Ten thousand a year are needed of this plug-in contact, which takes 100 A from a flat busway tab 6.35 mm thick. Measured from its seat on a 14 mm copper post, the tab begins between 31.5 and 36.5 mm away and may stand 0.75 mm off centre. The contact should wipe the tab over at least 15 mm and press each side with 25 to 80 N. An M6 bolt on the post's axis holds it, and it sits in a moulded pocket of 26.5 x 22.4 mm, which narrows to 25.8 x 21.7 mm at its floor. It must stay springy when warm and through faults of 25 kA.

One strip bent to a jaw is both conductor and spring, so no separate spring is needed. It is 24 x 1.5 mm beryllium copper, bought mill-hardened with a yield of 550 MPa, formed on a multi-slide and silver-plated. Its two sides give at least 64 mm², or 1.6 A/mm².

The sides lean in to a contact line 51.5 mm from the seat, which wipes the deepest tab over 15 mm. Beyond it, flared lips guide the tab in. The free gap is 1.9 mm, so a tab spreads each side by 2.2 mm and is pressed with about 44 N. Off centre by 0.75 mm, the sides press with about 29 and 59 N. The bend is loaded most where it meets the back, 50.7 mm from the contact line, and there sees a nominal 59 x 50.7 / 9 = 332 MPa, about 0.6 of yield.

A 2.5 mm slot splits each side into two fingers, so the jaw touches at four places even on a slightly twisted tab. Over its rounded back the jaw is 20.6 mm across, about 0.6 mm clear of the pocket on each side.

CAD program (CadQuery, mm):

```python
"""Stab. A sprung jaw of four fingers, which the bus tab spreads by 2.2 a side; a fault current pinches it tighter."""

from math import atan2, cos, degrees, radians, sin, tan
import cadquery as cq

THIN = 1.5
SPRING_R = 3
M6_HOLE = 6.4
STAB_W = 24
STAB_BACK = 22
JAW_L, JAW_GAP, JAW_SLOT, JAW_SLOT_L, LIP_L = 52, 1.6, 2.5, 22, 8


def polar(length, angle, start=(0, 0)):
    return start[0] + length * cos(radians(angle)), start[1] + length * sin(radians(angle))


def bent(points, thickness, radius):
    """The section of a strip that is bent along a centre line."""

    def left(direction):
        return cq.Vector(-direction.y, direction.x) * (thickness / 2)

    section = cq.Workplane("YZ")
    # up one side of the strip, then back down the other
    for path in (points, points[::-1]):
        path = [cq.Vector(*point) for point in path]
        inward = (path[1] - path[0]).normalized()
        start = path[0] + left(inward)
        section = section.lineTo(start.x, start.y) if section.ctx.pendingEdges else section.moveTo(start.x, start.y)
        for corner, after in zip(path[1:], path[2:]):
            outward = (after - corner).normalized()
            setback = (radius + thickness / 2) * tan(inward.getAngle(outward) / 2)
            a = corner - inward * setback + left(inward)
            b = corner + outward * setback + left(outward)
            section = section.lineTo(a.x, a.y).tangentArcPoint((b.x, b.y), relative=False)
            inward = outward
        end = path[-1] + left(inward)
        section = section.lineTo(end.x, end.y)
    return section.close()


root, knee = ((STAB_BACK - THIN) / 2, -THIN / 2), ((JAW_GAP + THIN) / 2, -JAW_L)
half = [polar(LIP_L, -65, knee), knee, root]
lean = degrees(atan2(root[1] - knee[1], root[0] - knee[0]))

slot = (
    cq.Workplane("XY")
    .slot2D(2 * JAW_SLOT_L, JAW_SLOT, 90)
    .extrude(6, both=True)
    .rotate((0, 0, 0), (1, 0, 0), lean)
    .translate((0, *knee))
)

stab = (
    bent(half + [(-y, z) for y, z in reversed(half)], THIN, SPRING_R)
    .extrude(STAB_W / 2, both=True)
    .cut(cq.Workplane("XY").circle(M6_HOLE / 2).extrude(-THIN))
    .cut(slot)
    .cut(slot.rotate((0, 0, 0), (0, 0, 1), 180))
)

result = stab
```
